This panel closes the rear of a robot's base and carries everything that comes in from the cabinet. The base has a window 288 × 88 mm, centred 70 mm above the floor, in a milled face 336 mm wide at the top and 138 high that can be tapped. A 1 mm gasket goes between.

From outside it holds two connector housings, each with a 113 × 43 flange, a body needing an 86 × 35 opening, and M4 holes at 103 × 32. An M14×1 air fitting also comes in here. Inside go a 90 × 72 circuit board (holes 80 × 62), an earth bar 80 long (holes 70 apart) and an M5 earth screw.

Hoods are pushed on and levered shut by hand. Oil mist and splashes reach the outside (IP54). The panel must conduct to earth. We need 300 a year.

Everything fastens to this one plate, so it has to be thick enough to tap. Mild steel of 6 mm gives M4 screws 1.5 diameters of thread and the air fitting six turns, with no nuts to hold behind the panel. It also conducts to the earth screw. Laser cutting makes the outline and both openings; the threads are drilled and tapped afterwards, and the plate is painted. Paint would insulate the earth screw, so a spot 15 mm across round its hole is masked and stays bare on the inside, and all threads are plugged while the plate is painted. The sixteen threads pass right through the plate, so screws, standoffs and air fitting go in with thread sealant to keep the oil out.

The plate is 332 × 128 mm, which covers the window by 20 mm or more all round. Eight M5 screws, 103 to 104 mm apart along the long edges, press the gasket evenly.

The two connectors sit one above the other on the left, 45 mm apart. Their 43 mm flanges then clear each other by 2 mm, and a 10 mm web stays between the openings. That leaves the right half free for the board, centred 85 mm from the middle. Earth bar, earth screw and air fitting share the strip between.

The part in build123d (millimetres):

```python
"""Connector panel. The origin is the middle of its inner face, 70 above the floor; seen from outside, x runs to the right, y up and z outward."""

import math
from dataclasses import dataclass
from build123d import *

ARM_LENGTH = 590
LEAD_IN = 0.5
SPOT = 2  # depth of a spot face in a casting
SEAM = 1  # between castings that turn on each other
ZERO_PIN = 4  # the pin or key that joins the two sides of an axis at its zero
METRIC = {2: (0.4, 2.4, 3.8, 1.5), 3: (0.5, 3.4, 5.5, 2.5), 4: (0.7, 4.5, 7, 3), 5: (0.8, 5.5, 8.5, 4), 6: (1, 6.6, 10, 5),
          8: (1.25, 9, 13, 6), 10: (1.5, 11, 16, 8), 12: (1.75, 14, 18, 10)}
MOTOR_Y = 18  # faces of motors 2 and 3
JOINT_Y = 90  # middle of the shoulder and elbow seams
ARM_R2 = 110
ARM_R3 = 97
SEAM_R2, SEAM_R3 = 100, 92
ARM_FAR = 162
ARM_WALL = 8
ARM_DRAINS = (90, 135, 180, 225, 270), (90, 135)  # round each hub, where some pose brings it lowest
CAP_R = 78
CAP_TIP_R = 40
CAP_LENGTH = 135


def plane(origin, z, x=(1, 0, 0)):
    return Plane(origin=origin, x_dir=x, z_dir=z)


def far(y, x=0, z=0):
    """A plane that faces +y; its sketch coordinates are x and -z."""
    return plane((x, y, z), (0, 1, 0))


def turned_over(on):
    return plane(on.origin, -on.z_dir, on.x_dir)


def polar(r, angle, centre=(0, 0)):
    return centre[0] + r * math.cos(math.radians(angle)), centre[1] + r * math.sin(math.radians(angle))


def circle_of(d, count, start=0):
    return [polar(d / 2, start + 360 * k / count) for k in range(count)]


def corners_of(w, h, centre=(0, 0)):
    return [(centre[0] + a * w / 2, centre[1] + b * h / 2) for a, b in ((-1, -1), (1, -1), (1, 1), (-1, 1))]


def outline(points, on=Plane.XY):
    """A face through corners (x, y) or (x, y, radius); ("arc", x, y) is a point on an arc between its neighbours."""
    nodes = []
    for k, p in enumerate(points):
        if p[0] == "arc":
            nodes.append((Vector(*p[1:]), True))
        elif len(p) == 3 and p[2]:
            corner = Vector(*p[:2])
            a, b = ((Vector(*q[:2]) - corner).normalized() for q in (points[k - 1], points[(k + 1) % len(points)]))
            half = math.radians(a.get_angle(b)) / 2
            crown = corner + (a + b).normalized() * (p[2] / math.sin(half) - p[2])
            nodes += [(corner + a * (p[2] / math.tan(half)), False), (crown, True), (corner + b * (p[2] / math.tan(half)), False)]
        else:
            nodes.append((Vector(*p[:2]), False))
    edges = []
    for k, (start, on_arc) in enumerate(nodes):
        after, curved = nodes[(k + 1) % len(nodes)]
        if curved:
            edges.append(Edge.make_three_point_arc(start, after, nodes[(k + 2) % len(nodes)][0]))
        elif not on_arc and (after - start).length > 1e-6:
            edges.append(Edge.make_line(start, after))
    face = Face(Wire(edges))
    return on * (face if face.normal_at().Z > 0 else Face(Wire([e.reversed() for e in edges[::-1]])))


def oblong(w, h, r=0, centre=(0, 0), on=Plane.XY):
    return outline([(*p, r) for p in corners_of(w, h, centre)], on)


def disc(d, centre=(0, 0), on=Plane.XY):
    return on * Face(Wire.make_circle(d / 2, Plane(origin=(*centre, 0))))


@dataclass
class Holes:
    """Like holes that go into the plane "on". A sink (diameter, height) is the counterbore or spot face above it."""
    note: str
    on: Plane
    at: list
    d: float
    depth: float
    kind: str = "drill"  # or "tap", "ream"
    through: bool = False
    sink: tuple = None
    fine: float = None

    @property
    def pitch(self):
        return self.fine or METRIC[self.d][0]

    @property
    def drill(self):
        return round(self.d - self.pitch + 0.01, 1) if self.kind == "tap" else self.d - 0.2 if self.kind == "ream" else self.d

    @property
    def drill_depth(self):
        return self.depth + (0 if self.through or self.kind == "drill" else 3 * self.pitch if self.kind == "tap" else 1)

    def places(self, lift=0):
        return [self.on.location * Pos(*p, lift) for p in self.at]

    def from_behind(self):
        """The same through holes, seen from their other end."""
        return Holes(self.note, turned_over(self.on.offset(-self.depth)), [(x, -y) for x, y in self.at], self.d, self.depth, self.kind, True, fine=self.fine)

    def threads(self):
        return [{"male": False, "d": self.d, "pitch": self.pitch, "from": a.position, "to": b.position}
                for a, b in zip(self.places(), self.places(-self.depth)) if self.kind == "tap"]

    def cutters(self):
        r, core = self.d / 2, self.drill / 2
        top = [(0, self.sink[1]), (self.sink[0] / 2, self.sink[1]), (self.sink[0] / 2, 0), (r, 0)] if self.sink else [(0, 0), (r, 0)]
        point = [(core, -self.depth), (core, -self.drill_depth), (0, -self.drill_depth - 0.6 * core)]
        tool = Solid.revolve(outline(top + [(r, -self.depth)] + ([(0, -self.depth)] if self.through else point), Plane.XZ), 360, Axis.Z)
        return [place * tool for place in self.places()]


@dataclass
class Seat:
    """A stepped bore that goes into the plane "on": steps (diameter, depth), or (diameter, depth, "fit") with a lead-in."""
    note: str
    on: Plane
    steps: list

    def threads(self):
        return []

    def cutters(self):
        profile, mouth = [(0, 0)], 0
        for d, depth, *fit in self.steps:
            profile += [(d / 2 + LEAD_IN, -mouth), (d / 2, -mouth - LEAD_IN)] if fit else [(d / 2, -mouth)]
            profile.append((d / 2, -depth))
            mouth = depth
        return [self.on.location * Solid.revolve(outline(profile + [(0, -mouth)], Plane.XZ), 360, Axis.Z)]


@dataclass
class Slot:
    """A round-ended slot that goes into the plane "on", between two centres on its x."""
    note: str
    on: Plane
    ends: tuple
    width: float
    depth: float

    def places(self, lift=0):
        return [self.on.offset(lift).location]

    def threads(self):
        return []

    def cutters(self):
        a, b = self.ends
        return [Solid.extrude(oblong(abs(b - a) + self.width, self.width, self.width / 2, ((a + b) / 2, 0), self.on), -self.on.z_dir * self.depth)]


def clear(note, on, at, thread, depth, sink=None):
    """Through holes for screws of that thread."""
    return Holes(note, on, at, METRIC[thread][1], depth, through=True, sink=sink)


def machine(*features):
    for feature in features:
        add(feature.cutters(), mode=Mode.SUBTRACT)


def up(z):
    return Plane.XY.offset(z)


@dataclass
class Cycloid:
    """A two-stage cycloidal reducer, 121 to 1, in the frame of its motor."""
    pilot: float
    flange_d: float
    flange_t: float
    circle: float
    screw: int
    body: float
    out_d: float
    out_z: float
    out_circle: float
    out_screw: int
    crank_teeth: int
    face_ring: float  # bore of the O-ring in the carrier's face

    @property
    def case_holes(self):
        return circle_of(self.circle, 12)

    @property
    def out_holes(self):
        return [polar(self.out_circle / 2, group + a) for group in (60, 180, 300) for a in (-26, 0, 26)]

    @property
    def cranks(self):
        return circle_of(PINION_MODULE * (PINION_TEETH + self.crank_teeth), 3)


MAIN_CYCLOID = Cycloid(140, 176, 18, 160, 8, 144, 124, 112, 100, 10, 54, 80)
ELBOW_CYCLOID = Cycloid(118, 146, 14, 133, 6, 120, 105, 106, 84, 8, 45, 66)
CASE_Z = 66
OUT_PILOT = 4
OUT_PLATE = 15
PINION_MODULE = 1
PINION_TEETH = 18
ARM_HUBS = [far(MOTOR_Y), plane((ARM_LENGTH, MOTOR_Y, 0), (0, 1, 0), (-1, 0, 0))]  # the motor faces of shoulder and elbow, in the arm's frame
ARM_CLIP = 15
ARM_CLIP_X = 126
ARM_CLIP_Y = 133
PANEL_SIZE = (332, 128)
PANEL_T = 6
PANEL_SCREWS = corners_of(310, 108) + corners_of(104, 108)
SOCKETS, SOCKET_CUT, SOCKET_SCREWS = [(-80, -22.5), (-80, 22.5)], (86, 35), corners_of(103, 32)  # heavy-duty housing, size 16 B
PANEL_AIR, EARTH_AT = (5, 22), (5, -25)
BAR_AT = (26, 0)
BAR_SCREWS = [(0, -35), (0, 35)]
ARM_EARTH = (ARM_CLIP_X, -18)
BOARD_AT = (85, 0)
BOARD_SCREWS = corners_of(80, 62)


def clip_reach(d):
    """From a P-clip's bundle to its screw."""
    return d / 2 + 5.5


def carrier_screws(drive, unit, grip=OUT_PLATE, sink=None):
    return clear("carrier screws", drive.offset(unit.out_z + grip), unit.out_holes, unit.out_screw, grip, sink)


CAP_SEATS = [hub.offset(ARM_FAR + 1 - MOTOR_Y) for hub in ARM_HUBS]
CAP_SCREWS = [polar(CAP_R - 5, a) for a in (-145, -75, 75, 145)] + [polar(CAP_TIP_R - 5, a, (CAP_LENGTH, 0)) for a in (-55, 55)]


def hub_seat(hub, unit):
    mouth = JOINT_Y + SEAM / 2 - MOTOR_Y
    heads = CASE_Z + unit.flange_t + unit.screw + 2
    return Seat("carrier seat", turned_over(hub.offset(mouth)),
                [(unit.flange_d + 4, heads - mouth), (unit.body + 4, unit.out_z - OUT_PILOT - mouth), (unit.out_d, unit.out_z - mouth, "fit")])


SUMP = (60, 6)  # the grease pocket in the middle of each hub
UPPER_ARM = {"earth": Holes("earth screw", ARM_HUBS[1].offset(ARM_CLIP_Y - MOTOR_Y), [ARM_EARTH], 5, 8, "tap")}
for name, hub, seat, unit in zip(("shoulder", "elbow"), ARM_HUBS, CAP_SEATS, (MAIN_CYCLOID, ELBOW_CYCLOID)):
    UPPER_ARM[f"{name} seat"] = hub_seat(hub, unit)
    UPPER_ARM[f"{name} carrier"] = carrier_screws(hub, unit)
    UPPER_ARM[f"{name} grease"] = Holes("grease outlet", hub.offset(unit.out_z + OUT_PLATE + SPOT), [(0, 0)], 8, OUT_PLATE + SPOT - SUMP[1], "tap", True, fine=1)
    UPPER_ARM[f"{name} cover"] = Holes("cover screws", seat, CAP_SCREWS, 4, ARM_WALL + 1, "tap", True)
    UPPER_ARM[f"{name} clip"] = Holes("cable clip", hub.offset(ARM_CLIP_Y - MOTOR_Y), [(ARM_CLIP_X, clip_reach(ARM_CLIP))], 5, 8, "tap")
for name, seam in (("shoulder", SEAM_R2), ("elbow", SEAM_R3)):
    UPPER_ARM[f"{name} zero"] = Slot("mastering groove", UPPER_ARM[f"{name} seat"].on, (seam - 6, seam + 16), ZERO_PIN, 3)
for name, hub, r, angles in zip(("shoulder", "elbow"), ARM_HUBS, (ARM_R2, ARM_R3), ARM_DRAINS):
    UPPER_ARM[f"{name} drains"] = Holes("drains", hub.offset(ARM_FAR - MOTOR_Y), [polar(r - ARM_WALL - 3.5, a) for a in angles], 6, ARM_WALL + 4, through=True)


def blank(face, thickness, *cuts):
    """A flat piece: cuts are faces, or (diameter, places) for round holes."""
    with BuildPart() as sheet:
        extrude(face, thickness)
        for cut in cuts:
            for hole in [cut] if isinstance(cut, Face) else [disc(cut[0], at) for at in cut[1]]:
                extrude(hole, thickness, mode=Mode.SUBTRACT)
    return sheet.part


def offset_all(places, by):
    return [(x + by[0], y + by[1]) for x, y in places]


CONNECTOR_PANEL = {
    "screws": clear("panel screws", up(PANEL_T), PANEL_SCREWS, 5, PANEL_T),
    "sockets": Holes("socket screws", up(PANEL_T), [p for at in SOCKETS for p in offset_all(SOCKET_SCREWS, at)], 4, PANEL_T, "tap", True),
    "board": Holes("board standoffs", up(PANEL_T), offset_all(BOARD_SCREWS, BOARD_AT), 3, PANEL_T, "tap", True),
    "earth": Holes("earth screw", up(PANEL_T), [EARTH_AT], 5, PANEL_T, "tap", True),
    "bar": Holes("earth bar screws", up(PANEL_T), offset_all(BAR_SCREWS, BAR_AT), 4, PANEL_T, "tap", True),
    "air": Holes("air inlet", up(PANEL_T), [PANEL_AIR], 14, PANEL_T, "tap", True, fine=1),
}


def connector_panel_blank():
    return blank(oblong(*PANEL_SIZE, 6), PANEL_T, *(oblong(*SOCKET_CUT, 2, at) for at in SOCKETS))


with BuildPart() as panel:
    add(connector_panel_blank())
    machine(*CONNECTOR_PANEL.values())

result = panel.part
```
